Main shaft of a 3.5 kW servo motor, 400 a year. Stations run from the mounting face, plus toward the driven machine.
- Load: 100 N m; 2,000 N across at +41; 1,000 N along, either way.
- Output hub: bore 35, key 10x8, tip at +82, M12 screw in the end.
- Seal for a 40 shaft, +2.5 to -4.5.
- Front bearing 40x80x18, -9 to -27, held both ways.
- Rotor core: bore 45.15, -42 to -222, but up to 9 longer at the rear; two keys 8x7x90. A 5 mm ring of bore 45 grips the shaft at each end of it.
- Brake hub: bore 35, -248 to -299, key 10x8x32, 50 N m.
- Rear bearing 30x62x16, -306.5 to -322.5.
- Encoder coupling: bore 12, -327 to -335, set screw.

Inside the motor, everything but the front bearing, its circlip and the seal goes on from the rear, so the diameters fall that way: 45, 35, 30, 12. A 54 collar stops the core's front ring, and a 48 shoulder stops the front bearing, with a circlip groove on its other side.

I turn it from C45 bar between centres and grind the bearing seats in one holding, 0.015 and 0.012 over size for a press fit. The seal's track is hardened. The core seat is 45.07: the rings are shrunk on, while the core slides over. The seat runs 10 mm past the rear ring's nominal place, so a long core still leaves that ring its whole grip.

All three keyways lie on one side. The worst section is the output keyway's inner end at +10: 62 N m of bending and 100 N m of torque give about 28 MPa, far below what C45 bears. Size follows from the bores, not from strength.

The part in OpenSCAD (millimetres):

```openscad
// Shaft.

$fn = 96;
eps = 0.01;

STACK_FRONT = -39;
STACK_REAR = -225;
PILOT_H = 3;
FRONT_BEARING = [40, 80, 18];  // 6208
FRONT_BEARING_AT = -9;
FRONT_BEARING_BACK = FRONT_BEARING_AT - FRONT_BEARING[2];
END_PLATE_T = 3;
CORE_FRONT = STACK_FRONT - END_PLATE_T;
CORE_REAR = STACK_REAR + END_PLATE_T;
ROTOR_SHEET = 2.5;  // thickness of one of the core's sheets; the core's seat runs on by four of them
CORE_SEAT = 45;
CORE_PRESS = 0.07;
CORE_KEY = [8, 7, 90];  // two keys DIN 6885 B, end to end
CORE_KEYWAY_FLOOR = 19;
MAGNET_RINGS = 4;
BALANCE_T = 5;
CORE_SEAT_END = CORE_REAR - BALANCE_T - MAGNET_RINGS * ROTOR_SHEET;
BRAKE_SEAT = -299;
HUB_FRONT = -248;
HUB_REAR = BRAKE_SEAT;
HUB_BORE = 35;
KEY_W = 10;
KEY_H = 8;
KEY_DEPTH = 5;
HUB_KEY_L = 32;
HUB_KEY_AT = HUB_FRONT - 1 - HUB_KEY_L / 2;
REAR_BEARING = [30, 62, 16];  // 6206
REAR_BEARING_AT = -306.5;  // it leaves room for a puller between it and the brake
REAR_BEARING_BACK = REAR_BEARING_AT - REAR_BEARING[2];
SHAFT_D = 35;
SHAFT_TIP = 82;
KEYWAY_END = 10;
COLLAR_D = 54;
SHOULDER_D = 48;
STUB_D = 12;
STUB_START = -327;
STUB_END = -340;
STUB_FLAT = 0.5;
GROOVE_PLAY = 0.1;
SLIP = 0.02;
// bearings m5
FRONT_SEAT = FRONT_BEARING[0] + 0.015;
REAR_SEAT = REAR_BEARING[0] + 0.012;
HUB_SEAT = HUB_BORE - 0.03;
// DIN 471: size, thickness, groove, face that it holds, way
SHAFT_GROOVES = [
    [FRONT_BEARING[0], 1.75, 37.5, FRONT_BEARING_AT, 1],
    [HUB_BORE, 1.5, 33, HUB_REAR, -1],
    [REAR_BEARING[0], 1.5, 28.6, REAR_BEARING_BACK, -1],
];
// corners of the turned profile: diameter, z, chamfer
SHAFT_FRONT = [
    [SHAFT_D, SHAFT_TIP, 1.5],
    [SHAFT_D, PILOT_H + 2],
    [FRONT_BEARING[0] - 3.2, PILOT_H + 2],
    [FRONT_SEAT, PILOT_H - 0.5],
    [FRONT_SEAT, FRONT_BEARING_BACK],
    [SHOULDER_D, FRONT_BEARING_BACK, 0.3],
    [SHOULDER_D, CORE_FRONT + BALANCE_T + 4],
    [COLLAR_D, CORE_FRONT + BALANCE_T + 4, 0.5],
];
SHAFT_REAR = [
    [STUB_D - SLIP, STUB_END, 0.5],
    [STUB_D - SLIP, STUB_START],
    [REAR_SEAT, STUB_START, 1],
    [REAR_SEAT, REAR_BEARING_AT],
    [HUB_SEAT, REAR_BEARING_AT, 0.5],
    [HUB_SEAT, HUB_FRONT],
    [CORE_SEAT - 1, HUB_FRONT, 0.5],
    [CORE_SEAT - 1, CORE_SEAT_END - 2],
    [CORE_SEAT + CORE_PRESS, CORE_SEAT_END],
    [CORE_SEAT + CORE_PRESS, CORE_FRONT + BALANCE_T],
    [COLLAR_D, CORE_FRONT + BALANCE_T, 0.3],
];
CENTRE_D = 6;  // the tail's 60 degree centre
// tapped centre DIN 332-D M12, to draw a hub on and keep it there
TIP_THREAD = 12;
TIP_THREAD_L = 28;
TIP_DRILL_L = 37;
TIP_BORE = 13;
TIP_BORE_L = 9.5;
TIP_CONE = 18.1;
// floor, width, start, end
KEYWAYS = [
    [SHAFT_D / 2 - KEY_DEPTH, KEY_W, KEYWAY_END, SHAFT_TIP + KEY_W],  // output
    [CORE_KEYWAY_FLOOR, CORE_KEY[0], CORE_REAR - CORE_KEY[0] / 2, CORE_FRONT + CORE_KEY[0] / 2],  // core
    [HUB_BORE / 2 - KEY_DEPTH, KEY_W, HUB_KEY_AT - HUB_KEY_L / 2, HUB_KEY_AT + HUB_KEY_L / 2],  // brake hub
];

// The points (radius, z) of a closed turned profile, with its chamfers cut.
function chamfered(rows) = let (n = len(rows)) [
    for (i = [0 : n - 1])
        let (row = rows[i], p = [row[0] / 2, row[1]])
        each (len(row) == 2 ? [p] : [
            for (other = [rows[(i + n - 1) % n], rows[(i + 1) % n]])
                let (edge = [other[0] / 2, other[1]] - p)
                p + row[2] * edge / norm(edge)
        ])
];

function cone(d) = d / 2 / tan(30);

core = 10.2;  // tap drill of the M12 thread
// diameter, depth
centre = [
    [0, TIP_DRILL_L + 0.3 * core],
    [core, TIP_DRILL_L],
    [core, TIP_THREAD_L],
    [TIP_THREAD, TIP_THREAD_L],
    [TIP_THREAD, TIP_BORE_L + 0.3 * (TIP_BORE - TIP_THREAD)],
    [TIP_BORE, TIP_BORE_L],
    [TIP_BORE, cone(TIP_CONE - TIP_BORE)],
    [TIP_CONE, 0],
];

module turned() {
    rotate_extrude()
        polygon(chamfered([
            for (c = centre) [c[0], SHAFT_TIP - c[1]],
            each SHAFT_FRONT,
            for (i = [len(SHAFT_REAR) - 1 : -1 : 0]) SHAFT_REAR[i],
            [CENTRE_D, STUB_END],
            [0, STUB_END + cone(CENTRE_D)]
        ]));
}

// A DIN 471 groove beside the face that its circlip holds.
module groove(size, t, floor_d, face, way) {
    width = t + GROOVE_PLAY;
    rotate_extrude()
        translate([floor_d / 2, way > 0 ? face : face - width])
            square([(size + 1 - floor_d) / 2, width]);
}

module keyway(floor_x, width, start, end) {
    translate([floor_x, 0, 0])
        rotate([90, 0, 90])
            linear_extrude(KEY_H)
                hull()
                    for (z = [start + width / 2, end - width / 2])
                        translate([0, z])
                            circle(d = width);
}

difference() {
    turned();
    for (g = SHAFT_GROOVES)
        groove(g[0], g[1], g[2], g[3], g[4]);
    for (k = KEYWAYS)
        keyway(k[0], k[1], k[2], k[3]);
    // flat for the coupling's set screw
    translate([STUB_D / 2 - STUB_FLAT, -STUB_D / 2, STUB_END - eps])
        cube([STUB_D, STUB_D, STUB_D + eps]);
}
```
